Each leg of a floating instrument table needs a seat on top for its air spring. The datum is the leg's axis.

- Below: the leg, a square steel tube, 150 mm outside with a 4 mm wall.
- Above: the spring's base plate, 200 mm square. Its four M8 screws stand on a 178 mm square and reach 8.4 mm below its underside.
- A tank of 110 mm diameter hangs from that base plate, 79 mm down into the leg. It must go in and out from above.
- Load: 1.5 kN downwards.
- The four seats of a table, at 550 x 680 mm centres, must end up in one plane once the frame is welded.
- Dry indoor rooms.
- 400 a year.

The seat has to join a 150 mm tube to a wider bolt pattern and let a 110 mm tank through. A flat ring of S235 plate does this, laser cut and welded onto the tube.

It is 200 mm square, like the plate above it, with a 140 mm window. That leaves 15 mm around the tank and covers the tube's whole wall, as the tube is 142 mm inside. The load passes straight down into the tube.

The M8 holes lie 14 mm outside the tube's faces, which keeps them clear of the weld. A thickness of 10 mm takes the full 8.4 mm of screw.

Welding pulls the four seats out of line, so they are cut with extra thickness and faced together on the finished frame. The holes are drilled and tapped at that stage too.

The part in FreeCAD (millimetres):

```python
"""Cap plate."""

import FreeCAD as App
import Part
from FreeCAD import Vector

LEG_R = 12
PAD, PAD_R = 200, 5  # the plate's side and corner radius
PAD_BOLT_PITCH = 178
BASE_SCREW = 8
CAP_T = 10
CAP_WINDOW = 140


def rounded_block(size, radius, height):
    block = Part.makeBox(size, size, height, Vector(-size / 2, -size / 2, 0))
    corners = [
        e for e in block.Edges
        if e.BoundBox.ZLength > height / 2
    ]
    return block.makeFillet(radius, corners)


plate = rounded_block(PAD, PAD_R, CAP_T)
plate = plate.cut(rounded_block(CAP_WINDOW, LEG_R, CAP_T))

for x in (-PAD_BOLT_PITCH / 2, PAD_BOLT_PITCH / 2):
    for y in (-PAD_BOLT_PITCH / 2, PAD_BOLT_PITCH / 2):
        plate = plate.cut(Part.makeCylinder(BASE_SCREW / 2, CAP_T + 2, Vector(x, y, -1)))

result = plate
Part.show(result)
```
